- Closes a toy robot's gearbox, bears its output shaft and mounts the whole unit.
- Datum: the gear deck's face, at the output axis; x runs toward the motor, z outward.
- Deck: 52 x 25 mm, 4 mm corners, x = -13 to 39, with 1 mm lips 1.7 mm in from the edge.
- Gears: up to 9.5 mm radius about x = 0 and x = 12. The top one at x = 12 ends at z = 13.0.
- Output shaft: 6 mm, with an 8.4 mm collar up to z = 13.8. The track hub on it starts at z = 17.7.
- Fixed pin: 2 mm, at x = 12, ends at z = 15.0.
- Frame plate: inner face at z = 2.5, window 52.5 x 25.5 mm, M3 holes at x = 8 and 18, y = ±17.5.
- Four 2.2 mm tapping screws enter 5.5 mm from the deck, at x = -9 and 35, y = ±8.5.
- Bearing load: about 30 N at stall; 130 rpm.
- 40,000 a year.

About 30 N on a slow plastic shaft doesn't call for a bought bearing. The cover is acetal and the shaft runs in it directly. A 2 mm roof alone would be a short bearing, so a 1.2 mm collar outside makes it 3.2 mm long. Less the lead-in, that is 30 / (6 × 2.9) = 1.7 MPa. It ends at z = 17.2, 0.5 mm short of the hub.

The roof's inner face at 14.0 leaves the shaft's collar 0.2 mm of end play. The fixed pin's socket goes 0.8 mm deep into a small boss and on into the roof, with its end at 15.2, so a full-length pin never holds the cover open.

The body passes through the frame's window, and ears 2.5 mm thick bear against the plate behind it. The corner bosses have pilot holes 5.7 mm deep for the screws. From outside they are cored 3 mm wide down to a 1.6 mm floor, which avoids thick lumps that would sink.

The edges of the roof's inner face at z = 14 have a 0.5 mm fillet, since a sharp corner there would be a notch. Both ears' seats at z = 2.5 stay flat with a sharp root. The plate's window clears the body by only 0.27 mm there, and the same fillet at the root would foul the window's edge by about 0.05 mm.

The part in CadQuery (millimetres):

```python
"""Gear cover."""

import cadquery as cq

HOLE = 3.2  # clearance for M3
PLATE_R = 3
DRAFT, LEAD_IN, FLOOR_R = 0.5, 0.3, 0.5  # mouldings
CASE_W, CASE_L, CASE_R, CASE_WALL = 25, 52, 4, 1.6
CASE_X = 13  # middle of the case
COVER_H = 16
ROOF = 2
CASE_SCREWS = [(CASE_X + sx * (CASE_L / 2 - CASE_R), sy * (CASE_W / 2 - CASE_R)) for sx in (-1, 1) for sy in (-1, 1)]
TAP_PILOT = 1.75
TAP_DEPTH = 5.7
BOSS_CORE = 3
EAR_XS, EAR_Y, EAR_EDGE, EAR_T = (8, 18), 17.5, 4.5, 2.5
MOTOR_MESH = (0.5, 10, 36, 0.1, 0.9, 1)
FINE_MESH = (0.5, 12, 36, 0.3, 1.05, 1.25)
COARSE_MESH = (0.6, 10, 30, 0.3, 1, 1.05)
MESHES = [MOTOR_MESH, FINE_MESH, COARSE_MESH, COARSE_MESH]
CENTRES = [module * (pinion + wheel) / 2 for module, pinion, wheel, *_ in MESHES]
LAY_X = CENTRES[1]
WHEEL_TS, WHEEL_GAP, GEAR_PLAY = (1.5, 1.5, 2.6, 5.6), 0.5, 0.2  # the wheels widen with their torque
LEVELS = [(k + 1) * WHEEL_GAP + sum(WHEEL_TS[:k]) for k in range(4)]  # undersides of the four wheels
PINION_TOPS = [LEVELS[2] - GEAR_PLAY, LEVELS[3] - GEAR_PLAY, LEVELS[3] + WHEEL_TS[3] - GEAR_PLAY]
PIN_SOCKET = 2.05
PIN_SEAT = 2.8
PIN_BOSS = 4.4
LAY_PIN_L, LAY_PIN_PLAY = 17.8, 0.2  # DIN 5402 needle roller, whose length is h13: never over size
SHAFT_D = 6
SHAFT_PLAY = 0.2
BUSH_D, BUSH_H = 9.4, 1.2


def mouth(part, d, x, z):
    """The edge of the bore of that diameter at x on the piece's middle line, at height z."""
    circles = part.edges("%CIRCLE")
    return circles.filter(lambda e: abs(2 * e.radius() - d) < 0.01 and (e.Center() - cq.Vector(x, 0, z)).Length < 0.01)


def case_room(boss):
    """The room inside the case's walls, less a screw boss of that radius in each corner."""
    return (
        cq.Sketch()
        .rect(CASE_L - 2 * CASE_WALL, CASE_W - 2 * CASE_WALL)
        .rarray(CASE_L, CASE_W, 2, 2)
        .rect(2 * (CASE_R + boss), 2 * (CASE_R + boss), mode="s")
        .reset()
        .vertices("not(<X or >X or <Y or >Y)")
        .fillet(boss)
        .reset()
    )


roof, boss = COVER_H - ROOF, PINION_TOPS[2] + GEAR_PLAY

case = cq.Sketch().rect(CASE_L, CASE_W).vertices().fillet(CASE_R).reset()
cover = (
    cq.Workplane("XY", origin=(CASE_X, 0, 0))
    .placeSketch(case)
    .extrude(COVER_H, taper=DRAFT)
    .faces(">Z")
    .edges()
    .fillet(1)
)

ears = (
    cq.Sketch()
    .rect(EAR_XS[1] - EAR_XS[0] + 2 * EAR_EDGE, 2 * (EAR_Y + EAR_EDGE))
    .vertices()
    .fillet(PLATE_R)
    .reset()
    .rarray(EAR_XS[1] - EAR_XS[0], 2 * EAR_Y, 2, 2)
    .circle(HOLE / 2, mode="s")
    .reset()
)
cover = cover.union(cq.Workplane("XY", origin=(sum(EAR_XS) / 2, 0, 0)).placeSketch(ears).extrude(EAR_T))

room = cq.Workplane("XY", origin=(CASE_X, 0, 0)).placeSketch(case_room(PIN_BOSS / 2)).extrude(roof, taper=DRAFT)
cover = cover.cut(room)
cover = cover.faces("|Z").faces(">Z[-2]").edges().fillet(FLOOR_R)  # the roof's inner face; the ears' seats stay flat, with a sharp root

cover = (
    cover.union(cq.Workplane("XY", origin=(0, 0, COVER_H)).circle(BUSH_D / 2).extrude(BUSH_H))
    .cut(cq.Workplane("XY").circle((SHAFT_D + SHAFT_PLAY) / 2).extrude(COVER_H + BUSH_H))
    .union(cq.Workplane("XY", origin=(LAY_X, 0, boss)).circle(PIN_BOSS / 2).extrude(roof - boss))
    .cut(
        cq.Workplane("XY", origin=(LAY_X, 0, LAY_PIN_L + LAY_PIN_PLAY - PIN_SEAT))
        .circle(PIN_SOCKET / 2)
        .extrude(-ROOF)
    )
)
cover = mouth(cover, PIN_SOCKET, LAY_X, boss).add(mouth(cover, SHAFT_D + SHAFT_PLAY, 0, roof)).chamfer(LEAD_IN)

pilots = cq.Workplane("XY").pushPoints(CASE_SCREWS).circle(TAP_PILOT / 2 + 0.04).extrude(TAP_DEPTH, taper=DRAFT)
# the bosses are cored from outside, down to a floor over the screws' points
cores = (
    cq.Workplane("XY", origin=(0, 0, COVER_H))
    .pushPoints(CASE_SCREWS)
    .circle(BOSS_CORE / 2)
    .extrude(TAP_DEPTH + CASE_WALL - COVER_H, taper=DRAFT)
)

result = cover.cut(pilots).cut(cores)
```
